A driver's lead plugs onto this contact on top of a power module, and an internal lead is soldered to its lower end. The module has four, so 400,000 are needed a year. Heights are from the module's underside.

- Top: a blade for 2.8 x 0.5 mm push-on receptacles with a detent, at least 7 mm free above the roof at 22.7. It passes a 3.1 x 0.8 mm slot in the roof.
- Middle: a plastic deck from 15 to 18 carries it. The deck reaches 2 mm to one side of the blade's centreline and 5 mm to the other.
- Bottom: an AWG22 stranded lead is attached at 7.5, in silicone gel.
- A plug pushes and pulls with 50 N. The contact must not shift in the deck.
- Current is 0.5 A rms, in pulses of 6 A.

One flat blank does all three jobs, pierced and blanked from 0.5 mm brass strip, then tumbled and nickel-plated. Brass is stiff enough for plugging and solders well.

The blade ends at 30.8, which leaves 8.1 mm free, with rounded tip corners and a 1.2 mm detent hole. At 18 a lug widens it, so ledges on both sides of the shank rest on the deck and take the push. The 3.2 mm shank is set 1 mm towards the deck's wider side. That leaves 1.4 mm of plastic beside it; centred under the blade it would leave 0.4 mm.

The deck is moulded round the shank and fills a 1.6 mm hole in it. Under a 50 N pull that plug shears on two faces at 12 MPa, and the metal beside the hole sees 50 / 0.8 = 62 MPa. A 1.2 mm eye at 7.5 takes the hooked end of the lead.

CAD program (CadQuery, mm):

```python
"""Signal tab."""

import cadquery as cq

TAB_W = 2.8
TAB_T = 0.5
TAB_Z = 30.8
TAB_TIP_R = 0.8
TAB_HOLE = 1.2
TAB_HOLE_Z = 28.4
LUG_TO, LUG_H, TAB_R = 3.6, 2, 0.25
SHANK_X, SHANK_W, KEY_D, TAIL_Z, EYE_Z = 1, 3.2, 1.6, 6, 7.5
HOLDER_Z = 18
DECK_T = 3
KEY_Z = HOLDER_Z - DECK_T / 2


def tab_outline():
    """Corners (x, z) of blade, lug and shank. The lug stands on the holder's deck, and the shank hangs through it into the gel."""
    blade, top = TAB_W / 2, HOLDER_Z + LUG_H
    left, right = SHANK_X - SHANK_W / 2, SHANK_X + SHANK_W / 2
    return [(blade, TAB_Z), (-blade, TAB_Z), (-blade, HOLDER_Z), (left, HOLDER_Z), (left, TAIL_Z),
            (right, TAIL_Z), (right, HOLDER_Z), (LUG_TO, HOLDER_Z), (LUG_TO, top), (blade, top)]


def make_signal_tab():
    return (
        cq.Workplane("XZ")
        .polyline(tab_outline()).close()
        # the receptacle's detent and the lead's eye
        .pushPoints([(0, TAB_HOLE_Z), (SHANK_X, EYE_Z)]).circle(TAB_HOLE / 2)
        # the key that the holder's plastic fills
        .pushPoints([(SHANK_X, KEY_Z)]).circle(KEY_D / 2)
        .extrude(TAB_T / 2, both=True)
        # blade's lower corner, tail, lug and tip
        .edges("|Y and <X").edges("<Z").fillet(TAB_R)
        .edges("|Y and <Z").fillet(TAB_R)
        .edges("|Y and >X").fillet(TAB_R)
        .edges("|Y and >Z").fillet(TAB_TIP_R)
    )


result = make_signal_tab()
```
